The rear antenna's boom slides in for transport on two ground 10 mm rods (9.98 mm actual), side by side, 24 mm between centres. Two equal blocks guide them, 130 mm long over both. Design the block; at two a robot that is 600 a year.

Datum: the rods' plane and the midline between them. Each block hangs under a sheet whose lower face is 10 mm above the plane. Two M4 screws on the midline, 24 mm apart, reach 8 mm down from it. The sheet's legs leave 55 mm inside, the deck is 23 mm below the plane, and 60 mm of length is free.

In one of the blocks a hand-turned M5 screw comes in from the left through a hole in the sheet's leg, level with the rods and midway between the M4 screws, and locks the left one.

The antenna end, 0.7 kg, stands 206 mm behind the rear block and sees 5 g. Rain and dust reach the rods.

Play matters more than strength here, because it shows at the antenna. The bores are reamed to 10.03 mm, which is 0.05 mm over the rods. Across 130 mm of guide that lets the antenna end move by only about 0.1 mm either way. Both bores are reamed right through in one set-up, as an error of more than 0.05 mm in their spacing would jam the rods. Small lead-ins help the rods enter.

The block is 6061-T6 bar, 50 × 20 mm in section, sawn and faced to 50 mm, so little is left to machine. The 20 mm height puts the rods in its middle, 10 mm under the sheet. The two M4 holes lie between the bores with 5 mm of metal on either side, and are threaded 11 mm deep.

A 5 mm threaded hole from the left meets that rod's bore with about 8 mm of thread. Both blocks have it, so there is only one part to make and stock.

The model, in CadQuery:

```python
"""Boom block."""

import math
import cadquery as cq

SIDES = (-1, 1)  # right, left
PITCH = {3: 0.5, 4: 0.7, 5: 0.8, 6: 1, 10: 1.5, 12: 1.75}
ROD_D = 10
ROD_HALF = 12
GUIDE_D = ROD_D + 0.03
BLOCK = (50, 50, 20)
BLOCK_SCREWS, BAR_TAP, BAR_R = (13, 37), 11, 3


def drill_point(d):
    return d / 2 / math.tan(math.radians(59))


def tapped(d, depth):
    """Blind tapped holes: the thread at its major diameter, the core three pitches deeper."""
    pitch = PITCH[d]
    core, floor = d - pitch, depth + 3 * pitch
    return (
        cq.Workplane("XZ")
        .polyline([(0, 0), (d / 2, 0), (d / 2, -depth), (core / 2, -depth), (core / 2, -floor), (0, -floor - drill_point(core))])
        .close()
        .revolve(360, (0, 0), (0, 1))
    )


length, wide, high = BLOCK
mouth = ROD_D / 2 + 0.5

guide = cq.Workplane("XY").box(length, wide, high, centered=(False, True, True)).edges("|X").fillet(BAR_R)

# Two reamed bores for the rods, with their lead-in.
guide = (
    guide.faces(">X")
    .workplane(origin=(length, 0, 0))
    .pushPoints([(s * ROD_HALF, 0) for s in SIDES])
    .hole(GUIDE_D)
    .edges("%CIRCLE")
    .edges(cq.selectors.RadiusNthSelector(-1))
    .chamfer(mouth - GUIDE_D / 2)
)

for x in BLOCK_SCREWS:
    guide = guide.cut(tapped(4, BAR_TAP).translate((x, 0, high / 2)))

guide = guide.faces(">Y").workplane(origin=(length / 2, wide / 2, 0)).hole(5, wide / 2 - ROD_HALF)

result = guide
```
